A setter must be able to choose how far a robot's arm descends, anywhere within 650 mm, using one hex key. This part travels with the arm and lands on a shock absorber standing on the slide. The arm's front face is flat, 32 mm wide, with a 6.2 mm T-slot down its middle whose lips are 3 mm thick; a steel slot nut with two M6 threads 18 mm apart, ending 8 mm behind the face, is already chosen. From that face the absorber's axis lies 19 mm out, on the slot's centre line; its cap is 18 mm across, and a 26 mm collar round it ends the stroke. Landing brings about 620 N upward. Two go on each robot, 600 a year.

A block clamped by friction can stand anywhere along the slot, which pins or notches would not allow. Two M6 screws tightened to 5 kN each hold 2 × 5,000 × 0.15 = 1,500 N on one friction face alone, over twice the landing force.

The block is 28 mm deep, so it covers the absorber's cap, which reaches from 10 to 28 mm before the arm, and most of the collar behind it. The blow, 19 mm off the face, tries to tip the block. A height of 36 mm gives the screws a lever against that: the lower one, 27 mm from the top edge, takes about 400 N extra.

The heads are sunk 11 mm, which leaves 17 mm under them. A 25 mm screw then passes the block and fills the nut's whole thread without touching the slot's floor. I mill it from 6061 in two set-ups and anodise it; the corners have 2 mm radii.

CAD program (build123d, mm):

```python
"""Down stop."""

from build123d import *

RIGHT = (1, 0, 0)
CLEAR = {3: 3.4, 4: 4.5, 5: 5.5, 6: 6.6, 8: 9, 10: 11}
SINK = {4: 8, 5: 9.5, 6: 11, 8: 14}  # counterbores for ISO 4762 heads
STOP = (28, 25, 36)
STOP_SCREWS = (-9, 9)
STOP_SINK = 11


def drill(face, points, d, depth):
    """Holes that start at the points, in a face that looks that way."""
    with Locations(*[Plane(p, z_dir=face) for p in points]):
        Cylinder(d / 2, depth, align=(Align.CENTER, Align.CENTER, Align.MAX), mode=Mode.SUBTRACT)


def counterbore(face, points, screw, sunk, depth):
    drill(face, points, CLEAR[screw], depth)
    drill(face, points, SINK[screw], sunk)


def outline(plane, corners):
    """A closed outline through (u, v) or (u, v, radius)."""
    area = sum(a[0] * b[1] - b[0] * a[1] for a, b in zip(corners, [*corners[1:], corners[0]]))
    with BuildSketch(plane) as shape:
        Polygon(*[c[:2] for c in corners[::1 if area > 0 else -1]], align=None)
        for corner in corners:
            if len(corner) > 2:
                fillet(shape.vertices().sort_by_distance((*corner[:2], 0))[0], corner[2])
    return shape.sketch


def plate(x0, x1, y0, y1, r, plane=Plane.XY):
    return outline(plane, [(x0, y0, r), (x1, y0, r), (x1, y1, r), (x0, y1, r)])


deep, width, height = STOP
with BuildPart() as stop:
    extrude(plate(-width / 2, width / 2, -height / 2, height / 2, 2, Plane.YZ), deep)
    counterbore(RIGHT, [(deep, 0, z) for z in STOP_SCREWS], 6, STOP_SINK, deep)

result = stop.part
```
